Two girders of a hanging gripper are tied together by a pair of cross members. One of the pair also anchors the clamping cylinder.

1. It spans 478 mm between two upright end plates, each 132 mm wide and 70 mm high, to which it is joined all round.
2. At mid-span, two 12 mm thick lugs, 22 mm apart and 60 mm wide, hang from its underside. The cylinder's pin lies 40 mm below that underside.
3. The cylinder pulls level and square to the member with 9 kN, and 13 kN at its peak.
4. A cable clip with an M4 screw sits on the underside of the other member, the one without lugs, 190 mm from mid-span.
5. Once it is mounted, both its ends are closed off. Any hollow must not hold pressure.
6. Both members should be alike: four a year.

The pull bends the member sideways, and the low pin twists it as well, so a closed section is right. I take rectangular tube 80 × 60 × 4 mm in S355 and lay the 80 mm side along the pull.

As a simple beam, 13 kN over 478 mm gives 1.55 kN m. With a section modulus of 22 cm³ that is 71 MPa. The twist, 13 kN at 70 mm from the tube's middle, adds about 13 MPa of shear. The 60 mm height fits the end plates with 5 mm above and below for the weld.

It is sawn square to 478 mm. A 6 mm vent goes through the lower wall, away from the lugs, and the M4 thread for the clip sits 190 mm from the middle in the same wall.

The part in CadQuery (millimetres):

```python
"""Cross tube."""

import cadquery as cq

WEB_X = 260
CROSS_TUBE = (80, 60, 4)
TUBE_END = (132, 70, 11)
VENT = 6
BED_T = 10
BED_X = WEB_X - BED_T
CROSS_HALF = BED_X - TUBE_END[2]
LEAD_CLIP_X = 190


def tube_section(width, height, wall):
    bore = (
        cq.Sketch()
        .rect(width - 2 * wall, height - 2 * wall)
        .vertices()
        .fillet(wall)
        .reset()
    )
    return (
        cq.Sketch()
        .rect(width, height)
        .vertices()
        .fillet(2 * wall)
        .reset()
        .face(bore, mode="s")
    )


LEAD_CLIP_TAP = (LEAD_CLIP_X, 0, -CROSS_TUBE[1] / 2)

vent = (
    cq.Workplane("XY", origin=(CROSS_HALF / 2, 0, -CROSS_TUBE[1] / 2))
    .circle(VENT / 2)
    .extrude(2 * CROSS_TUBE[2])
)
lead_clip_hole = (
    cq.Workplane("XY", origin=LEAD_CLIP_TAP)
    .circle(4 / 2)
    .extrude(2 * CROSS_TUBE[2])
)

tube = (
    cq.Workplane("YZ")
    .placeSketch(tube_section(*CROSS_TUBE))
    .extrude(CROSS_HALF, both=True)
    .cut(vent)
    .cut(lead_clip_hole)
)

result = tube
```
